- The filling mouth through which loose test strips, 5 x 125 mm, are tipped into a feeder.
- Datum: the trough's centre line, the front end of a lying strip, and the top of the trough's two cheeks; y to the rear.
- M3 threads in the cheeks at x = ±42, y = 17.5 and 107.5. The funnel between them is 61 wide.
- The roof around it has an opening 103 wide, from y = -9.5 to 164.5. Its surface is an arc through (y, z) = (-125, -6), (50, 20) and (260, 28).
- A lid 93 wide, from y = -4 to 155, turns on 3 mm pins at y = 152, z = 10.5. Shut, its underside is at z = 5.5.
- A sponge gasket, 4 thick and 3 wide, needs a flat land round the mouth.
- The lid's cam hooks under the mouth's front edge at z = 0 and pulls up on it. Cam and hinge pins together press the lid on the gasket with about 15 N.
- 500 a year.

Damp ruins the strips, so the gasket's land matters most. The frame is a well in moulded ABS with a flat floor 2.5 mm thick. The shut lid stands 3 mm above that floor, which squeezes the 4 mm sponge by a quarter.

The mouth is 60 x 130 mm, 5 mm longer than a strip, so strips go in lying flat. Its front edge is also the ledge that the cam pulls on. Four M3 screws through the floor hold the frame to the cheeks. The pull closes within the frame, for the squeezed gasket presses the floor down as hard as cam and hinge pins together pull the frame up, and the roof carries none of it.

Above, a flange of 120 x 191 mm follows the roof's arc, stands 4 mm proud and hides the opening's edge by 8.5 mm. The well is about 95 mm wide at the lid, which leaves 1.1 mm on each side of it. The 3.2 mm hinge holes cross the draw and are drilled.

The part in build123d (millimetres):

```python
"""Hopper frame, drawn where it stands in the machine: the brief's datum is at x = 140, y = 0, z = 336."""

import functools
import math
from typing import NamedTuple
from build123d import *

X = Vector(1, 0, 0)
Z = Vector(0, 0, 1)
ADD, CUT, KEEP = Mode.ADD, Mode.SUBTRACT, Mode.INTERSECT
FEEDER_CROWN = ((-125, 330), (50, 356), (260, 364))
DRAFT = 0.6
HOPPER_W, HOPPER_Y, HOPPER_FLOOR = 120, (-18, 173), 336
LID_HINGE = (152, 346.5)
DRUM_X = 140
FEEDER_Y = (-25, 150)  # inner faces of the feeder's two plates


class Screw(NamedTuple):
    standard: str
    d: float
    length: float


SCREWS = {
    **{f"Screw M3x{n}": Screw("ISO7380", 3, n) for n in (4, 5, 6, 8, 10, 12, 16, 20, 25)},
    **{f"Screw M4x{n}": Screw("ISO7380", 4, n) for n in (8, 12)},
    **{f"Cap screw M3x{n}": Screw("ISO4762", 3, n) for n in (8, 40)},
    "Countersunk screw M3x8": Screw("ISO10642", 3, 8),
    "Deck screw M3x8": Screw("ISO10642", 3, 8),
    "Set screw M3x5": Screw("ISO4026", 3, 5),
    **{f"Tapping screw {d}x{n}": Screw("TAPPING", d, n) for d, n in ((2.2, 6.5), (2.9, 9.5), (2.9, 13), (2.9, 19))},
}
CLEARANCE = {2.9: 3.4, 3: 3.4, 4: 4.5}


class Fix(NamedTuple):
    """Like screws that are driven the same way; the seats are where their heads bear."""

    screw: str
    way: Vector
    seats: list


def about(middle, width):
    return middle - width / 2, middle + width / 2


M3 = "Screw M3x6"
SIDES = (-1, 1)
FEEDER_MID = sum(FEEDER_Y) / 2
HOPPER_FIX = Fix(M3, -Z, [(DRUM_X + s * 42, y, HOPPER_FLOOR + 2.5) for s in SIDES for y in about(FEEDER_MID, 90)])


class Via(NamedTuple):
    """A point on the arc between two corners of an outline."""

    u: float
    v: float


def plan(z):
    return Plane.XY.offset(z)


def side(x):
    """y and z, facing right."""
    return Plane.YZ.offset(x)


def rect(us, vs, r=0):
    return [(us[0], vs[0], r), (us[1], vs[0], r), (us[1], vs[1], r), (us[0], vs[1], r)]


def sketch(plane, outline, inset=0):
    """The face inside corners (u, v) or (u, v, radius), with an arc through each Via."""
    with BuildSketch(plane) as drawn:
        with BuildLine():
            for a, b, c in zip(outline, [*outline[1:], *outline[:1]], [*outline[2:], *outline[:2]]):
                if isinstance(b, Via):
                    ThreePointArc(a[:2], tuple(b), c[:2])
                elif not isinstance(a, Via):
                    Line(a[:2], b[:2])
        make_face()
        for u, v, r in [c for c in outline if len(c) == 3 and c[2]]:
            fillet(drawn.vertices().sort_by_distance((u, v, 0))[0], r)
        if inset:
            offset(amount=-inset, kind=Kind.INTERSECTION)
    return drawn.sketch


def slab(plane, outline, depth, mode=ADD, taper=0, inset=0):
    """Extrudes an outline; a taper narrows it on the way."""
    face = sketch(plane, outline, inset).face()
    way = plane.z_dir * math.copysign(1, depth)
    extrude(face if face.normal_at().dot(way) > 0 else -face, abs(depth), taper=taper, mode=mode)


def rods(points, way, d, length, mode=ADD, end_d=None):
    """Cylinders, or cones that end at end_d, from each point along way."""
    with Locations(*[Plane(tuple(p), z_dir=way).location for p in points]):
        if end_d is None:
            Cylinder(d / 2, length, align=(Align.CENTER, Align.CENTER, Align.MIN), mode=mode)
        else:
            Cone(d / 2, end_d / 2, length, align=(Align.CENTER, Align.CENTER, Align.MIN), mode=mode)


def bores(points, way, d, depth):
    rods(points, way, d, depth, CUT)


def along(fix, distance):
    return [Vector(p) + fix.way * distance for p in fix.seats]


def clear(*fixes):
    for fix in fixes:
        screw = SCREWS[fix.screw]
        bores(along(fix, -1), fix.way, CLEARANCE[screw.d], screw.length + 1)


def crown(arc, drop=0, mode=KEEP):
    """What lies under the arc of a top, lowered by drop."""
    (y0, z0), (y1, z1), (y2, z2) = arc
    slab(side(-300), [(y0, z0 - drop), Via(y1, z1 - drop), (y2, z2 - drop), (y2, 150), (y0, 150)], 600, mode)


def soften(part, radius, keep):
    """Rounds the edges of the top face, but for those that keep picks."""
    top = max((f for f in part.faces() if f.normal_at().Z > 0.9), key=lambda f: f.area)
    fillet([e for e in top.outer_wire().edges() if not keep(e.center())], radius)


def hopper_outline(inset=0):
    return rect(about(DRUM_X, HOPPER_W - 2 * inset), (HOPPER_Y[0] + inset, HOPPER_Y[1] - inset), max(14 - inset, 3))


HOPPER_MOUTH = (about(DRUM_X, 60), (1, 131))  # 5 longer than a strip


@functools.cache
def hopper_frame_skin():
    with BuildPart() as well:
        slab(plan(380), hopper_outline(12), HOPPER_FLOOR + 2.5 - 380, taper=DRAFT)
    with BuildPart() as skin:
        slab(plan(HOPPER_FLOOR), hopper_outline(), 40, taper=DRAFT)
        crown(FEEDER_CROWN, -4)
        soften(skin.part, 2, lambda p: False)
        add(well.part, mode=CUT)
    return skin.part


with BuildPart() as under:
    slab(plan(HOPPER_FLOOR), hopper_outline(-5), 40)
    crown(FEEDER_CROWN)
    slab(plan(380), hopper_outline(9.5), HOPPER_FLOOR - 380, CUT, DRAFT)
with BuildPart() as frame:
    add(hopper_frame_skin())
    add(under.part, mode=CUT)
    slab(plan(HOPPER_FLOOR), rect(*HOPPER_MOUTH, 3), 2.5, CUT)
    clear(HOPPER_FIX)
    bores([(DRUM_X - HOPPER_W / 2, *LID_HINGE)], X, 3.2, HOPPER_W)

result = frame.part
```
